Places here are (back, up, in) in mm, from the floor point under a toy robot's right knee on the plane where the lower leg's two shells meet; this is the shell on the side of the other leg, whose own middle is 50 mm away. It must hold, together with the outer shell, the thigh's knuckle at (0, 80), 18 across, 6.7 in and bored 7.85, which swings 12° each way; a 3 mm thick link with a 4.24 eye, centred on the split, at (14, 71); a gear case with 3 mm pegs at (3, 50, 7.6) and (−3, 9.6, 5.9); and a 9 mm roller at (−31.5, 4.5), 2.5 in, on a 2 mm pin that ends 7 in, while a 20.5 wheel turns free at (19, 10) from 7.3 to 11.3. The outer shell's bosses, 4.6 across and threaded for 2.3 × 8 screws, stand 1.2 past the split at (−44.6, 7.6), (−12.9, 36), (20.1, 41) and the knee; 12 N may push the foot sideways, and 200,000 are made yearly.

Four screws close the leg, and their heads belong on this side, where the other leg hides them. Each lies in a well 2.8 mm from the split, and a 4.8 mm socket round the outer shell's boss keeps the halves aligned under the sideways push.

At the knee the screw's boss is 7.4 mm across and fills the knuckle's bore with about 0.2 mm to spare, so it is the pivot as well. A hollow cheek stands 0.3 mm off the knuckle.

The shell is moulded in ABS with 2.2 mm walls and draws toward the other leg. It reaches less than 18 mm inward, so the legs pass each other freely.

Posts take the gear case's pegs, and a half pin with a shoulder carries the link. The roller's pin sits in a blind hole, which also keeps it from sliding out. Windows in the sole let wheel and roller through; the wheel's room has a radius of at least 11.2 mm beside the tyre, which has 10.25.

The model, in FreeCAD:

```python
"""Right shin inner. x points back, y up and z in, from the split; x = 0 lies 3 mm behind the knee, so x is the brief's "back" less 3."""

import math

import FreeCAD as App
import Part
from FreeCAD import Vector

INNER = 1
LEG_WALL = 2.2
DRAFT, BORE_DRAFT, BOSS_DRAFT = 1.0, 0.6, 0.8
SHUT_DRAFT = 4
PAST = 1.6  # how far a skin runs on under the parting, so that it holds the spigots
HIGH = 32  # clears every shell
CLEAR_D, BOSS_D, SOCKET_D, WELL_D, WELL_BOSS_D = 2.5, 4.6, 4.8, 4.8, 7.4
SPIGOT, SEAT, LEAD_IN = 1.2, 2.8, 0.3
PEG_D, PEG_BOSS_D = 3.0, 5.2
LEG_X = 25
LEG_Y = -3
KNEE_Z = 80
LINK_Y, LINK_DROP = 11, 9
SHIN = [(13, -21, 22, 19.3, 16.5, 3), (36, -20.2, 21.5, 18.9, 16.3, 3.1), (44, -18.4, 21, 17.7, 15.7, 3.1), (53, -16.6, 20.6, 15.7, 14.9, 3.2), (62, -16, 19.8, 14.5, 14.6, 3.3), (70, -16.6, 18.6, 14.2, 14.8, 3.4),
        (76, -17.4, 18, 14.2, 15.2, 3.5), (91, -17.4, 17.5, 13.6, 15.9, 3.5)]
SHIN_FOOT = (15, 2.6, 2.6)
TOE = [(0, -51.8, -2, 23.2, 17, 2.3), (28, -51.4, -2, 22.6, 16.8, 2.3)]
TOE_TOP = (21, 2.35, 2.65)
RAND = [(-0.4, -50.8, -2, 23.8, 17.6, 2.35), (26.8, -50.4, -2, 23.5, 17.7, 2.35)]  # wider than the toe but shorter and lower, so that its step shows at the sides and runs out toward the front
RAND_TOP, RAND_EDGE = (19, 2.35, 2.7), [(-60, -2), (-13, -2), (-17, 10.5), (-28, 13.6), (-42, 20), (-60, 22)]
HEEL = [(-1, -34, 32.5, 22.2, 16.3, 4), (27, -33, 32, 21.6, 15.9, 4)]
HEEL_TOP = (14, 3, 3.4)
KNEE_R = 9
KNUCKLE = 6.7
SHIN_TOP = 75.2
SOLE = 2
PLAY = 0.3
SHIN_SCREWS = [(-47.6, 7.6), (-15.9, 36), (17.1, 41)]
TONGUE = [(-33, 17), (-10, 17), (-10, 35), (-16.5, 34.6), (-27, 25)]
TOE_SKID = (-48.4, -41, 0.9, 3)
HEEL_SKID = (28.4, 31.6, 0.6, 3)  # catches the robot when it starts off or stands on a slope
LINK_T = 3
LINK_PIN = 4
LINK_SHOULDER = 5.6
MODULE = 0.5
SPREAD = 0.22
PINION_TEETH = 10
SECOND_TEETH = 28
THIRD_TEETH = 26
AXLE_TEETH = 24
DRIVE_X = 26.5
AXLE_Y = 16
WHEEL_D = 20
WHEEL_W = 4
SHAFT_D = 2
CASE_WALL = 1.5
GEAR_ROOM = 5.9
CASE_BOSS = 8.5
CRADLE_PLAY = 0.05
TYRE_STRETCH = 0.6
TYRE_GAP = 1.1
ROOM_CHAMFER = 0.9  # the chamfered corner of the wheel's room spares the heel's wall
MOTOR_FLATS = 15
ROLLER_D, ROLLER_W, ROLLER_Y, ROLLER_X, ROLLER_PIN = 9, 11, -34.5, 28, 20


def tan(angle):
    return math.tan(math.radians(angle))


def swung(centre, radius, angle):
    """The point at that radius, the angle counted from straight down toward +x."""
    return centre[0] + radius * math.sin(math.radians(angle)), centre[1] - radius * math.cos(math.radians(angle))


KNEE = (LEG_Y, KNEE_Z)
LINK_FOOT = (LINK_Y, KNEE_Z - LINK_DROP)
AXLE = (AXLE_Y, WHEEL_D / 2)
THIRD = swung(AXLE, MODULE * (AXLE_TEETH + PINION_TEETH) / 2 + SPREAD, -108)
SECOND = swung(THIRD, MODULE * (THIRD_TEETH + PINION_TEETH) / 2 + SPREAD, -102)
CROWN_GEAR = swung(SECOND, MODULE * (SECOND_TEETH + PINION_TEETH) / 2 + SPREAD, 172)
MOTOR_Y = CROWN_GEAR[0]
CASE_PEGS = [((MOTOR_Y, 50), MOTOR_FLATS / 2 + CASE_WALL + CRADLE_PLAY), ((-6, 9.6), GEAR_ROOM + CASE_WALL)]


def spline(points, start, end):
    """A cubic spline through the points at parameters 0, 1, 2 and so on, with these derivatives at its ends."""
    last = len(points) - 1
    ratios, slopes = [0.0], [start]
    for i in range(1, last):
        ratios.append(1 / (4 - ratios[-1]))
        slopes.append(((points[i + 1] - points[i - 1]) * 3 - slopes[-1]) * ratios[-1])
    slopes.append(end)
    for i in range(last - 1, 0, -1):
        slopes[i] = slopes[i] - slopes[i + 1] * ratios[i]
    poles = [points[0], points[0] + start * (1 / 3)]
    for i in range(1, last):
        poles.append(points[i] * 2 - points[i + 1] + (slopes[i] * 2 + slopes[i + 1]) * (1 / 3))
    poles += [points[-1] - end * (1 / 3), points[-1]]
    curve = Part.BSplineCurve()
    curve.buildFromPolesMultsKnots(poles, [4] + [1] * (last - 1) + [4], [float(i) for i in range(last + 1)], False, 3)
    return curve.toShape()


def section(y, x0, x1, depth, n, past, tilt=0.0):
    """Half an oval across the link at height y; n is 2 for an ellipse and more for a fuller one. Its sides lean in by the draft."""
    x, wide, high = (x0 + x1) / 2, (x1 - x0) / 2, depth + past
    lean = min(tan(DRAFT) * high, 0.5 * wide)
    turns = [k * math.pi / 400 for k in range(401)]
    rise = [math.sin(t) ** (2 / n) if 0 < k < 400 else 0 for k, t in enumerate(turns)]
    fine = [Vector(x + (wide - lean * r) * math.copysign(abs(math.cos(t)) ** (2 / n), math.cos(t)), y - tilt * (high * r - past), high * r - past) for t, r in zip(turns, rise)]
    run = [0.0]
    for a, b in zip(fine, fine[1:]):
        run.append(run[-1] + (b - a).Length)
    points, i = [fine[0]], 0
    for k in range(1, 14):
        s = run[-1] * k / 14
        while run[i + 1] <= s:
            i += 1
        points.append(fine[i] + (fine[i + 1] - fine[i]) * ((s - run[i]) / (run[i + 1] - run[i])))
    points.append(fine[-1])
    start, end = [Vector(-lean, -way * tilt * high, way * high).normalize() * (run[-1] / 14) for way in (1, -1)]
    return Part.Wire([spline(points, start, end), Part.makeLine(points[-1], points[0])])


def rounded(row, depth, across, deep):
    """Rows that close the end of a link over that depth."""
    y, x0, x1, high, n = row
    x, out = (x0 + x1) / 2, []
    for f in (0.1, 0.2, 0.3, 0.4, 0.5, 0.6, 0.7, 0.8, 0.87, 0.93, 0.97, 0.99, 1):
        t = (1 - f**across) ** (1 / across)
        out.append((y + depth * (1 - t), x + (x0 - x) * f, x + (x1 - x) * f, high * (1 - t**deep) ** (1 / deep), n))
    return out


def even(rows, count=24):
    """Rows at even steps, on curves that pass through the given ones and never overshoot them."""
    steps = [math.hypot(b[0] - a[0], max(abs(v - u) for u, v in zip(a[1:4], b[1:4]))) for a, b in zip(rows, rows[1:])]
    rates = [[(v - u) / h for u, v in zip(a, b)] for a, b, h in zip(rows, rows[1:], steps)]
    slopes = [rates[0], *([2 * p * q / (p + q) if p * q > 0 else 0 for p, q in zip(a, b)] for a, b in zip(rates, rates[1:])), rates[-1]]
    out = []
    for i in range(count):
        s, k = i * sum(steps) / (count - 1), 0
        while k < len(steps) - 1 and s > steps[k]:
            s, k = s - steps[k], k + 1
        t, h = s / steps[k], steps[k]
        out.append([(1 + 2 * t) * (1 - t) ** 2 * a + t * (1 - t) ** 2 * h * p + t * t * (3 - 2 * t) * b + t * t * (t - 1) * h * q for a, b, p, q in zip(rows[k], rows[k + 1], slopes[k], slopes[k + 1])])
    return out


def laid(table, wall, low, top):
    """The rows of one half, drawn in by wall (let out, if negative), with their ends closed."""
    rows = [(y, x0, x1, depths[INNER], n) for y, x0, x1, *depths, n in table]
    near = [(rows[max(k - 1, 0)], rows[min(k + 1, len(rows) - 1)]) for k in range(len(rows))]
    rows = [(r[0], *(r[i] + way * wall * min(math.hypot(1, (b[i] - a[i]) / (b[0] - a[0])), 1.6) for i, way in ((1, 1), (2, -1), (3, -1))), r[4]) for r, (a, b) in zip(rows, near)]
    for way, end in ((1, low), (-1, top)):
        first, *rest = rows[::way]
        first = (first[0] + way * wall, *first[1:])
        rows = ((rounded(first, way * (end[0] - wall), *end[1:]) if end else [first]) + [r for r in rest if way * (r[0] - first[0]) > 0.5])[::way]
    return even(rows)


def body(table, wall=0.0, low=None, top=None, deeper=0.0):
    """One half of a link, lofted through its rows. The end faces lean in by the draft."""
    rows = laid(table, wall, low, top)
    y0, y1 = rows[0][0], rows[-1][0]
    wires = [section(*r, PAST + deeper - wall / 4, tan(DRAFT) * (2 * r[0] - y0 - y1) / (y1 - y0)) for r in rows]
    return Part.makeLoft(wires, True, False, False, 8)


def box(x0, x1, y0, y1):
    x0, x1 = sorted((x0, x1))
    return [(x0, y0), (x1, y0), (x1, y1), (x0, y1)]


def grown(outline, by):
    """The outline with every side moved outward."""
    points = [Vector(x, y, 0) for x, y in outline]
    turn = math.copysign(1, sum(a.cross(b).z for a, b in zip(points, points[1:] + points[:1])))
    normals = [(b - a).normalize().cross(Vector(0, 0, turn)) for a, b in zip(points, points[1:] + points[:1])]
    moved = [p + (a + b) * (by / (1 + a.dot(b))) for p, a, b in zip(points, normals[-1:] + normals, normals)]
    return [(p.x, p.y) for p in moved]


def bends(outline, z, r):
    """Start, corner and end of each rounding of a polygon at height z, to r or to what its sides allow."""
    points = [Vector(x, y, z) for x, y in outline]
    for a, p, b in zip(points[-1:] + points, points, points[1:] + points[:1]):
        u, v = (a - p).normalize(), (b - p).normalize()
        leg = min(r / math.tan(u.getAngle(v) / 2), 0.45 * (a - p).Length, 0.45 * (b - p).Length)
        yield p + u * leg, p, p + v * leg


def profile(outline, z, r=0.0):
    """A polygon at height z with rounded corners."""
    if not r:
        points = [Vector(x, y, z) for x, y in outline]
        return Part.makePolygon(points + points[:1])
    corners = list(bends(outline, z, r))
    edges = []
    for (a, p, b), following in zip(corners, corners[1:] + corners[:1]):
        sine = math.sin((a - p).getAngle(b - p) / 2)
        middle = p + ((a + b) * 0.5 - p) * (1 / (1 + sine))
        edges.append(Part.Arc(a, middle, b).toShape())
        edges.append(Part.makeLine(b, following[0]))
    return Part.Wire(edges)


def stack(levels, r=0.0):
    """A straight loft through (z, outline) levels."""
    return Part.makeLoft([profile(outline, z, r) for z, outline in levels], True, True)


def pad(outline, z0, z1, draft=DRAFT, r=0.0):
    """A drafted extrusion that narrows upward, or widens if the draft is negative."""
    return stack([(z0, outline), (z1, grown(outline, (z0 - z1) * tan(draft)))], r)


def rib(outline, z0):
    """Cut from a core: a rib that stands from the wall down to z0."""
    return pad(outline, z0, HIGH, -BORE_DRAFT)


def post(place, d, z0, z1, draft=BORE_DRAFT, seam=-90):
    """A round drafted post, d across at z0. Its seam is turned to where no face remains."""
    base = Vector(place[0], place[1], z0)
    cone = Part.makeCone(d / 2, d / 2 - (z1 - z0) * tan(draft), z1 - z0, base)
    return cone.rotated(base, Vector(0, 0, 1), seam)


def boss(place, d, z0, seam=-90):
    """Cut from a core: a boss that stands from the wall down to z0. Cut from a skin: a well down to z0."""
    return post(place, d, z0, HIGH, -BOSS_DRAFT, seam)


def mouth(place, d, z, lead=LEAD_IN):
    """In a core: the lead-in of a hole, d across, that opens downward at z."""
    return post(place, d + 2 * lead + 0.2, z - 0.1, z + lead + 0.1, 45)


def pilot(place, d, z0, z1=HIGH, draft=BOSS_DRAFT):
    """Cut from a core: a boss or pin with a chamfered end at z0."""
    r = d / 2
    x, y = place
    end = Part.makeCone(r - LEAD_IN, r, LEAD_IN, Vector(x, y, z0))
    shank = Part.makeCone(r, r + (z1 - z0) * tan(draft), z1 - z0 - LEAD_IN, Vector(x, y, z0 + LEAD_IN))
    return end.fuse(shank)


def window(outline, top):
    """In a core: steel that stands out through the wall and shuts on the cavity; the outline is that of its top."""
    return pad(grown(outline, (top + 1) * tan(SHUT_DRAFT)), -1, top, SHUT_DRAFT)


def bench(z=0.0):
    """The core's block, up to the parting."""
    return Part.makeBox(200, 400, 30, Vector(-100, -90, z - 30))


def screw_seats(core, places, seams):
    """Bosses under the screws' heads, each with a socket for the pilot."""
    for place, seam in zip(places, seams):
        core = core.cut(boss(place, WELL_BOSS_D, 0, seam))
        core = core.fuse(post(place, SOCKET_D, -1, SPIGOT))
        core = core.fuse(mouth(place, SOCKET_D, 0))
        core = core.fuse(post(place, CLEAR_D, SPIGOT, SEAT + 0.3))
    return core


LINK_FACE = LINK_T / 2 + 0.2
DRIVE_OFFSET = LEG_X - DRIVE_X
ROLLER_OFFSET = LEG_X - ROLLER_X


def lower_leg(wall):
    """Shin, heel, toe cap and tongue, between the sole and the deck with its round cheek."""
    leg = body(SHIN, wall, low=SHIN_FOOT)
    leg = leg.fuse(body(HEEL, wall, top=HEEL_TOP, deeper=0.3))
    leg = leg.fuse(body(TOE, wall, top=TOE_TOP, deeper=0.6))
    if not wall:
        rand = pad(RAND_EDGE, -1.9, HIGH, r=4).common(body(RAND, top=RAND_TOP, deeper=0.6))
        leg = leg.fuse(rand)
    wide = 10.6 - wall
    leg = leg.fuse(stack([(-0.7, grown(TONGUE, -wall)), (wide - 0.8, grown(TONGUE, -wall - 0.7)), (wide, grown(TONGUE, -wall - 1.4))]))
    keep = pad(box(-60, 40, SOLE + wall, SHIN_TOP - wall), -3, HIGH, BORE_DRAFT)
    keep = keep.fuse(post(KNEE, 2 * (KNEE_R - wall), -3, HIGH))
    keep = keep.fuse(pad(box(LEG_Y - 5.4, LEG_Y + 5.4, KNEE_Z - KNEE_R - 1, KNEE_Z - 3), -3, HIGH, BORE_DRAFT))
    return leg.common(keep)


def shin_skin():
    skin = lower_leg(0)
    for skid in (TOE_SKID, HEEL_SKID):
        skin = skin.fuse(pad(box(*skid), -1, ROLLER_W / 2 + ROLLER_OFFSET, r=0.5))
    for place in SHIN_SCREWS + [KNEE]:  # the wells that the screws go down
        skin = skin.cut(boss(place, WELL_D, SEAT))
    return skin


def shin_core():
    core = lower_leg(LEG_WALL)
    core = core.fuse(post(KNEE, 2 * KNEE_R + 1.9, -1, KNUCKLE + PLAY, SHUT_DRAFT))
    core = core.fuse(window(box(LEG_Y - 8.5, LEG_Y + 8.5, KNEE_Z - KNEE_R, SHIN_TOP + 1), KNUCKLE + PLAY))
    core = core.fuse(window(box(5, 22, LINK_FOOT[1] - 1, SHIN_TOP + 1), LINK_FACE + 0.3))  # for the link
    wheel_face = CASE_BOSS + WHEEL_W + 0.9 + DRIVE_OFFSET
    core = core.fuse(window(box(3.3, AXLE_Y + 9.1, -2, 5), wheel_face))  # windows in the sole and room for the wheels
    room = post(AXLE, WHEEL_D + TYRE_STRETCH + 2 * TYRE_GAP, -1, wheel_face, DRAFT)
    room = room.makeChamfer(ROOM_CHAMFER, [e for e in room.Edges if e.BoundBox.ZMin > wheel_face - 0.1])
    core = core.fuse(room)
    roller_face = ROLLER_W / 2 + PLAY + ROLLER_OFFSET
    core = core.fuse(window(box(ROLLER_Y - 4.85, ROLLER_Y + 4.85, 0, 5.4), roller_face))
    core = core.fuse(bench())
    core = core.cut(boss(LINK_FOOT, LINK_SHOULDER, LINK_FACE))
    core = core.cut(pilot(LINK_FOOT, LINK_PIN - 0.05, 0, LINK_FACE, BORE_DRAFT))
    core = core.fuse(post(LINK_FOOT, 2, -1, 9))
    for (place, face), depth in zip(CASE_PEGS, (13, 14)):  # posts that hold the gear case
        core = core.cut(boss(place, PEG_BOSS_D + 0.2, face + DRIVE_OFFSET))
        core = core.fuse(post(place, PEG_D + 0.22, face + DRIVE_OFFSET - 0.5, depth))
        core = core.fuse(mouth(place, PEG_D + 0.22, face + DRIVE_OFFSET))
    roller = (ROLLER_Y, ROLLER_D / 2)
    core = core.cut(boss(roller, BOSS_D, roller_face))
    core = core.fuse(post(roller, SHAFT_D + 0.15, roller_face - 0.5, ROLLER_PIN / 2 + 0.2 + ROLLER_OFFSET))
    core = core.fuse(mouth(roller, SHAFT_D + 0.15, roller_face, 0.5))
    core = core.fuse(post(roller, 1.5, roller_face, 14.4))
    toe_y, toe_z = SHIN_SCREWS[0]
    core = core.cut(rib(box(toe_y - 6, toe_y + 2, SOLE, toe_z), 0))  # the toe's boss runs into the corner
    return screw_seats(core, SHIN_SCREWS + [KNEE], (-90, 180, 0, -90))


def make_right_shin_inner():
    return shin_skin().cut(shin_core()).removeSplitter()


result = make_right_shin_inner()
Part.show(result)
```
